A cleaning drone sprays from a nozzle holder well ahead of its body. This is the straight pipe that carries water to it.

- It spans 277 mm between two fittings, and is butt-welded to both. Their necks will be turned to the pipe's size.
- A shrink sleeve goes over pipe and welds afterwards; with it the pipe may be up to 18 mm across.
- Rated pressure: 310 bar.
- Washing flow: 40 L/min, with less than 1 bar lost along the pipe.
- In a hard landing the nozzle holder pushes sideways with 15 N, 100 mm beyond the outer end.
- Water with detergent inside; rain outside.
- 250 a year.

Pressure, detergent and welding together lead to stainless 316. Standard DN 8 pipe, 13.5 mm outside and 8.9 mm inside, is bought ready and fits under the sleeve.

At 310 bar its hoop stress is 31 x (6.75² + 4.45²) / (6.75² - 4.45²) = 79 MPa. The landing adds 15 N x 377 mm = 5.7 N m at the inner end, or 29 MPa of bending. Both are well below the steel's proof stress of about 205 MPa.

At 40 L/min the water runs at 10.7 m/s and loses about 0.4 bar over this length.

The lathe faces the pipe to 277 mm and cuts a 1.5 mm bevel at 45 degrees on each end. That leaves 0.8 mm of the 2.3 mm wall as a root face, so the weld can go through without burning away the edge. There are no threads or grooves to weaken the wall.

CAD program (OpenSCAD, mm):

```openscad
// Lance. z = 0 is the shoulder of the inner fitting; the pipe runs from z = 20, its inner end, to z = 297.

$fn = 96;

LANCE_D = 13.5;
LANCE_BORE = 8.9;
LANCE_L = 305;
SPIGOT_L = 20;
WELD_BEVEL = 1.5;
FERRULE_NECK = 8;

LANCE_TO = LANCE_L - FERRULE_NECK;

// Revolves corners [r, z] about z.
module spin(section) {
    rotate_extrude()
        polygon(section);
}

module lance() {
    spin([
        [LANCE_BORE / 2, SPIGOT_L],
        [LANCE_D / 2 - WELD_BEVEL, SPIGOT_L],
        [LANCE_D / 2, SPIGOT_L + WELD_BEVEL],
        [LANCE_D / 2, LANCE_TO - WELD_BEVEL],
        [LANCE_D / 2 - WELD_BEVEL, LANCE_TO],
        [LANCE_BORE / 2, LANCE_TO]
    ]);
}

lance();
```
